An idler gear between two others in a robot's wrist turns on this fixed pin, which stands out of a 17.9 mm thick aluminium wall with a 12 mm bore. The gear's teeth run from 1 to 12 mm out from the wall, its ball bearing is 12 × 28 × 8 mm, and a cover closes the greased room 16 mm out; behind the wall, whose cast back slopes by 1.1°, another part moves past with 3.1 mm of room, so nothing may stand through. Both meshes push the same way, 400 N together about 7 mm from the wall, and 1,500 pins are needed each year.

The pin is held at one end only, so the bearing sits close to the wall. A 16 mm collar, 3 mm thick, stops the pin at the wall and carries the bearing's inner ring clear of it. The bending stress there is 400 N × 7 mm / 170 mm³ = 16 MPa.

The shank is ground 0.025 mm over the 12 mm bore and pressed in 17 mm deep, which stays about 0.9 mm short of the wall's sloping back. The outer journal is 0.01 mm under size, so gear and bearing slide on by hand. A circlip in a groove 11 mm out holds them.

The pin ends 15.7 mm from the wall. Should the press fit ever creep, the cover stops it after 0.3 mm. It is turned from heat-treated 42CrMo4 bar, and both ends are ground.

CAD program (CadQuery, mm):

```python
"""Idler pin. z runs outward along its axis, and the wall's face lies at z = 67."""

import cadquery as cq

PIN_PRESS = 0.025
K5 = 0.01

GEAR_FLOOR = 67
IDLER_BEARING_Y, IDLER_CIRCLIP_Y = 70, 78
START, END = 50, 82.7
EDGE = 0.3

pin = (
    cq.Workplane("XY", origin=(0, 0, START))
    .circle((12 + PIN_PRESS) / 2)
    .extrude(GEAR_FLOOR - START)
    .faces(">Z")
    .workplane()
    .circle(16 / 2)
    .extrude(IDLER_BEARING_Y - GEAR_FLOOR)
    .faces(">Z")
    .workplane()
    .circle((12 - K5) / 2)
    .extrude(END - IDLER_BEARING_Y)
)

# Both ends and both rims of the collar
pin = pin.faces("<Z or >Z").edges().chamfer(EDGE)
pin = pin.edges(cq.selectors.RadiusNthSelector(-1)).chamfer(EDGE)

circlip_groove = (
    cq.Workplane("XY", origin=(0, 0, IDLER_CIRCLIP_Y))
    .circle((11.5 + 6) / 2)
    .circle(11.5 / 2)
    .extrude(1.1)
)

result = pin.cut(circlip_groove)  # the cover keeps it in
```
